A drone's canopy has an arch over each arm, and paint mist and rinse water must not get in there. Close the gap between arch, arm and floor.

Measure from the floor plate. The arm is a 40 mm tube with its axis 23 mm up. The arch has an inner radius of 24 mm about the same axis, and its sides lean outward by 4 degrees down to the canopy's rim, 2 mm above the floor. A foam gasket fills those 2 mm, with a notch 52 mm wide for the seal's foot. The canopy is lowered from above and held by only two screws, so the seal must yield easily. It can be slid over the tube's end before the arm is built up. Along the tube there is about 9 mm of room. Yearly need: 240.

Closed-cell EPDM foam takes up the gap without loading two screws much, and it doesn't soak up water. A laser cuts the flat shape from 6 mm sheet, so there is no tool to pay for.

The outline follows the arch but is 1.5 mm larger in radius, 25.5 mm, with the same 4-degree sides. The hole is 39.5 mm, a light grip on the tube. Between them the foam is 5.75 mm wide and has 4 mm to live in, so it is squeezed by 30%. The foot is 1 mm too long and presses on the floor. It is 54.5 mm wide, so it fills the gasket's notch as well.

I leave the ring unslit, since it can go on over the tube's end; a slit would be a leak.

CAD program (build123d, mm):

```python
"""Arm seal. Lies flat, its foot on y = 0."""

import math
from build123d import *

ARM_Z = 530  # arm axis over the ground
ARM_D = 40
ROOT_DOWEL = (5, 8)  # from a plate through a clamp half into the tube's wall: it clocks the arm and carries its shear
ROOT_CLAMP = dict(bore=ARM_D, high=23, half=31, thick=12, bolt=25, screw=4, dowel=ROOT_DOWEL[0])
FLOOR_Z = ARM_Z - ROOT_CLAMP["high"]  # top of the lower plate
CANOPY_ROWS = [(0, -141, 142, 131, -90, 92, 81, 81, 4), (67, -136, 134, 126, -88, 90, 78, 74, 25), (84, -130, 125, 108, -83, 86, 66, 65, 45),
               (97, -110, 116, 84, -68, 82, 50, 54, 70), (104, -62, 98, 54, -36, 70, 30, 36, 86)]
ARCH_R = 24
SEAL_T = 6
SEAL_SQUEEZE, SEAL_FOOT, SEAL_GRIP = 1.5, 1, 0.5  # by the arch, by the floor, and round a tube
PLAN = Plane.XY
CUT = Mode.SUBTRACT


def sin(angle):
    return math.sin(math.radians(angle))


def cos(angle):
    return math.cos(math.radians(angle))


def tan(angle):
    return math.tan(math.radians(angle))


def slab(sketch, plane, start, end, mode=Mode.ADD):
    """Extrudes a flat sketch along the plane's normal."""
    extrude(plane.offset(start) * sketch, amount=end - start, dir=plane.z_dir, mode=mode)


def discs(points, d):
    with BuildSketch() as shape, Locations(*points):
        Circle(d / 2)
    return shape.sketch


def figure(points):
    """A polygon; a third number rounds that corner."""
    with BuildSketch() as shape:
        Polygon(*[p[:2] for p in points], align=None)
        for p in points:
            if len(p) > 2:
                fillet(shape.vertices().sort_by_distance((*p[:2], 0))[0], p[2])
    return shape.sketch


def turn(profile, plane=PLAN, mode=Mode.ADD):
    """Revolves a list of (diameter, height) about the plane's normal."""
    section = Plane(plane.origin, plane.x_dir, -plane.y_dir) * figure([(p[0] / 2, *p[1:]) for p in profile])
    revolve(section, Axis(plane.origin, plane.z_dir), mode=mode)


def drill(plane, points, d, start, end, lead=0):
    """Holes along the plane's normal; lead chamfers their mouth at start."""
    slab(discs(points, d), plane, start, end, CUT)
    for point in points if lead else ():
        turn([(0, start), (d + 2 * lead, start), (d, start + math.copysign(lead, end - start)), (0, start + math.copysign(lead, end - start))], plane.shift_origin(plane.from_local_coords(point)), CUT)


def arch(r, centre):
    """A round top on sides that lean by the draft."""
    draft = CANOPY_ROWS[0][-1]
    foot = r / cos(draft) + centre * tan(draft)
    with BuildSketch() as shape:
        with BuildLine():
            Polyline((-r * cos(draft), centre + r * sin(draft)), (-foot, 0), (foot, 0), (r * cos(draft), centre + r * sin(draft)))
            ThreePointArc((r * cos(draft), centre + r * sin(draft)), (0, centre + r), (-r * cos(draft), centre + r * sin(draft)))
        make_face()
    return shape.sketch


centre = ARM_Z - FLOOR_Z + SEAL_FOOT
with BuildPart() as seal:
    slab(arch(ARCH_R + SEAL_SQUEEZE, centre), PLAN, 0, SEAL_T)
    drill(PLAN, [(0, centre)], ARM_D - SEAL_GRIP, 0, SEAL_T)

result = seal.part
```
